- Four of these hang the battery plate and the camera's rails under a drone.
- Datum: the underside of the drone's lower plate, on the hanger's centre line.
- Above: M3 screws come down through the plate, 9.5 mm to each side.
- Below: the battery plate's top face is at 102 mm, with M3 screws coming up, again 9.5 mm to each side.
- Rail: 12 mm round, running fore and aft, centred 52 mm down. It sits in a rubber bush that needs a 16 mm hole in a wall 6 mm thick.
- Load: battery 2.5 kg and camera 2 kg, shared by the four. Count 3 g downward in a landing, and 1 g fore and aft.
- Should be light. 4,000 a year.

The rubber bush asks for a 6 mm wall, and the same 6 mm leaves 1.5 mm beside an M3 thread tapped into the edge. The hanger can therefore be one flat piece with its screws in its ends, and needs no bent feet. It is laser-cut from 6061 plate, then drilled and tapped at both ends.

Downward load is small: 4.5 x 9.81 x 3 / 4 = 33 N each. Fore and aft load bends the plate across its thin side. With both ends held, 11 N over 102 mm gives 560 N mm. Even if all of that acted beside the rail's hole, where 2 x 6 mm of width remain, it would make only 8 MPa.

There is metal to spare, so four rounded windows, 8 to 17 mm wide, take out weight above and below the rail. The outline is 30 mm wide at the top, draws in to about 28 at the rail and widens to 32 at the foot. The tapped holes are 8.5 mm deep, and the windows next to them are narrow enough to pass between.

The model, in CadQuery:

```python
"""Tray hanger."""

import cadquery as cq

RAIL_DOWN = 52
HANGER_H = 102
HANGER_T = 6
HANGER_SCREW = 9.5
HANGER_TAP = 8.5
HANGER = [(15, 0, 1), (15, -12, 10), (14, -RAIL_DOWN, 20), (16, -92, 10), (16, -HANGER_H, 1)]
HANGER_WINDOWS = [(-13, 8, 12), (-30, 16, 10), (-71, 17, 10), (-87, 8, 12)]  # height, width, length
HANGER_CORNER = 3
GROMMET_HOLE = 16


def outline(corners):
    """A face through (u, v, radius) corners."""
    points = [c[:2] for c in corners]
    face = cq.Sketch().polygon(points + points[:1])
    for u, v, radius in corners:
        face = face.vertices(cq.selectors.NearestToPointSelector((u, v, 0))).fillet(radius).reset()
    return face


hanger = (
    cq.Workplane("XZ")
    .placeSketch(outline([(-x, z, r) for x, z, r in HANGER] + HANGER[::-1]))
    .extrude(HANGER_T / 2, both=True)
    .cut(
        cq.Workplane("XZ", origin=(0, 0, -RAIL_DOWN))
        .circle(GROMMET_HOLE / 2)
        .extrude(HANGER_T, both=True)
    )
)
for z, width, length in HANGER_WINDOWS:
    window = cq.Workplane("XY").box(width, 2 * HANGER_T, length).edges("|Y").fillet(HANGER_CORNER)
    hanger = hanger.cut(window.translate((0, 0, z)))

screws = [(-HANGER_SCREW, 0), (HANGER_SCREW, 0)]
result = (
    hanger
    .faces(">Z").workplane(origin=(0, 0, 0))
    .pushPoints(screws).hole(3, HANGER_TAP)  # M3
    .faces("<Z").workplane(origin=(0, 0, -HANGER_H))
    .pushPoints(screws).hole(3, HANGER_TAP)
)
```
